A drone's battery rides between the liquid tank and the frame. Design what it lies on; 500 a year.

Zero is the plane of the tank's top bosses, on the machine's centre; x runs rearward. Three M4 bosses are at x −119, y 66, −23 and −66. The frame plate's underside is 78.2 mm up, with 4.5 mm holes at x 53, y ±90; its screws come from above and can't be held from below.

The pack is 190 x 152 x 65 mm and weighs 4 kg. It slides in from the rear on a 1 mm mat, ends centred on x 0, and needs at least 5 mm above it. Three 25 mm straps run lengthwise round pack and tray at y −46, 0 and 46, and must not wander.

The part also steadies the tank's top: expect 60 N fore and aft between tank and plate. Landings triple the pack's weight. Spray gets in.

One sheet can be floor, guide and brace at once, so I laser cut and bend it from 1.9 mm 5052-H32, which takes tight bends without cracking.

The floor is 250 x 154 mm. Notches 27 mm wide at both ends keep the straps in line, and four windows save weight. The three screws sit at the front, ahead of the pack, so nothing stands in its way as it slides in.

Each side has a lip 20 mm high that guides the pack with 4 mm of play a side. Further back the lip becomes a post, 38 mm wide, which rises to the frame plate and ends in an outward tab. Clinch nuts in the tabs take the screws from above.

The posts stand edge-on to the fore-and-aft load. With 30 N each over 78 mm, bending is 2,340 N mm on a section modulus of 457 mm³, or 5 MPa. Sideways they are soft, so something else must brace the tank in that direction.

The part in build123d (millimetres):

```python
"""Battery tray. A lip on each side guides the pack, and a post rises from it to the lower plate."""

from build123d import *

ARM_Z = 350
CLEAR = {3: 3.4, 4: 4.5, 5: 5.5}
PLATE_T = 2.28
FRAME_GAP = 48
LOWER_TOP = ARM_Z - FRAME_GAP / 2
LOWER_Z = LOWER_TOP - PLATE_T
PLATE_R = 6
TANK_TOP = 244
BOSS = (4, 10, 10, 16, 1.5)
BOSS_T = BOSS[-1]
SHEET_T, SHEET_BEND_R = 1.9, 2
TRAY_Z = TANK_TOP + BOSS_T
TRAY_L, TRAY_W, TRAY_R, TRAY_SCREW_X, TRAY_SCREW_YS = 250, 154, 4, 119, (66, -66, -23)
TRAY_LIP_FROM, TRAY_LIP_H, TRAY_POST_FROM, TRAY_POST_TO, TRAY_TAB_Y = -92, 20, 34, 72, 90
CLINCH_HOLE_D, CLINCH_EDGE = 5.4, 7
TRAY_WINDOW_X, TRAY_WINDOW_Y, TRAY_WINDOW_L, TRAY_WINDOW_W = 52, 35, 90, 54
BELT_YS = (-46, 0, 46)
BELT_X = 113
BELT_NOTCH_W = 27
STOP_LEG_W = 17
STOP_TAB_X = -108


def mirrored(x, y):
    return [(x, y), (-x, y), (-x, -y), (x, -y)]


TRAY_SCREWS = [(-TRAY_SCREW_X, y) for y in TRAY_SCREW_YS]
STOP_LEG_Y = (TRAY_W - STOP_LEG_W) / 2
CRADLE_SCREWS = [(x, way * y) for x, y in (((TRAY_POST_FROM + TRAY_POST_TO) / 2, TRAY_TAB_Y), (STOP_TAB_X, STOP_LEG_Y)) for way in (1, -1)]


def tray_floor():
    """The flat part of the battery tray: notches for the straps, and windows."""
    with BuildSketch() as floor:
        RectangleRounded(TRAY_L, TRAY_W, TRAY_R)
        with Locations(*[(way * TRAY_L / 2, y) for way in (1, -1) for y in BELT_YS]):
            RectangleRounded(TRAY_L - 2 * BELT_X, BELT_NOTCH_W, 1, mode=Mode.SUBTRACT)
        with Locations(*mirrored(TRAY_WINDOW_X, TRAY_WINDOW_Y)):
            RectangleRounded(TRAY_WINDOW_L, TRAY_WINDOW_W, PLATE_R, mode=Mode.SUBTRACT)
        with Locations(*TRAY_SCREWS):
            Circle(CLEAR[4] / 2, mode=Mode.SUBTRACT)
    return floor.sketch


def bent_strip(thickness, radius, *corners):
    """The section of bent sheet along the corners of its middle line."""
    with BuildSketch() as section:
        with BuildLine():
            FilletPolyline(*corners, radius=radius + thickness / 2)
        trace(line_width=thickness)
    return section.sketch


TRAY_LIP_Y, TRAY_H = TRAY_W / 2 + SHEET_BEND_R + SHEET_T / 2 + 1, LOWER_Z - TRAY_Z

middle, top = SHEET_T / 2, TRAY_H - SHEET_T / 2
with BuildPart() as tray:
    extrude(tray_floor(), SHEET_T)
    for way in (1, -1):
        root, corner = (way * (TRAY_W / 2 - 1), middle), (way * TRAY_LIP_Y, middle)
        for start, end, rest in ((TRAY_LIP_FROM, TRAY_POST_FROM, [(way * TRAY_LIP_Y, TRAY_LIP_H)]),
                                 (TRAY_POST_FROM, TRAY_POST_TO, [(way * TRAY_LIP_Y, top), (way * (TRAY_TAB_Y + CLINCH_EDGE), top)])):
            with BuildSketch(Plane.YZ.offset(start)):
                add(bent_strip(SHEET_T, SHEET_BEND_R, root, corner, *rest))
            extrude(amount=end - start, dir=(1, 0, 0))
    with Locations(*CRADLE_SCREWS[:2]):
        Hole(CLINCH_HOLE_D / 2)

result = tray.part
```
